The upper end of a cable chain hangs behind a robot's lifting mast and needs something to hang from. Your part stands on the mast's flat top plate, 3 mm thick, and reaches out to the rear.

Measure from the front one of two 4.5 mm holes in that plate; the second is 20 mm behind it. The plate ends 48 mm behind the datum. The chain's end pin, M4, lies 116 behind and 20 above the plate's upper face. The chain's end link is 22 wide and 23 high, and its side face stands 15 mm to the left of the holes. The link must swing freely on its pin.

Chain and wires weigh about 1 kg; allow 30 N for jerks as the lift starts. We build two a year, for indoor use.

The pin hangs 68 mm beyond the plate, so the part is a short cantilever that should stand on edge. I fold an angle from 3.04 mm 5052-H32, cut by laser. The flat leg, 24 mm wide, is bolted to the plate with two M4 screws. The upright leg, 32 mm high, carries the pin.

The fold puts the upright's outer face 15 mm from the holes, just where the link's side lies, so the link hangs against it on one screw with no spacer. At 134 mm long the bracket leaves 12 mm beyond the pin, and as much above it.

At the plate's edge 30 N makes 2 N m, and the upright alone bears that with 4 MPa. The bracket needs no rib.

The model, in CadQuery:

```python
"""Chain bracket, drawn upside down: the flat leg's face on the plate is z = 0, and the upright points to -z.

y runs to the rear from the bracket's front end, x from the upright's outer face; the front hole is at x = 15, y = 6.
"""

import cadquery as cq

PLATE = 3.04
CLEAR = {3: 3.4, 4: 4.5, 5: 5.5, 6: 6.6}
BRACKET_W, BRACKET_L, BRACKET_H, BRACKET_REACH, BRACKET_BOLTS, BRACKET_EYE = 24, 134, 32, 15, (6, 26), (122, 20)

length = BRACKET_L
high = BRACKET_H
eyes = [BRACKET_EYE]

bracket = (
    cq.Workplane("XZ")
    .polyline([(BRACKET_W, 0), (0, 0), (0, -high), (PLATE, -high), (PLATE, -PLATE), (BRACKET_W, -PLATE)])
    .close()
    .extrude(-length)
)
bracket = bracket.edges(cq.selectors.NearestToPointSelector((PLATE, length / 2, -PLATE))).fillet(PLATE)
bracket = bracket.edges("|Y and <X and >Z").fillet(2 * PLATE)

bracket = (
    bracket.copyWorkplane(cq.Workplane("XY"))
    .pushPoints([(BRACKET_REACH, y) for y in BRACKET_BOLTS])
    .hole(CLEAR[4], PLATE)
)
bracket = (
    bracket.copyWorkplane(cq.Workplane("YZ"))
    .pushPoints([(y, -z) for y, z in eyes])
    .circle(CLEAR[4] / 2)
    .cutBlind(PLATE)
)

result = bracket
```
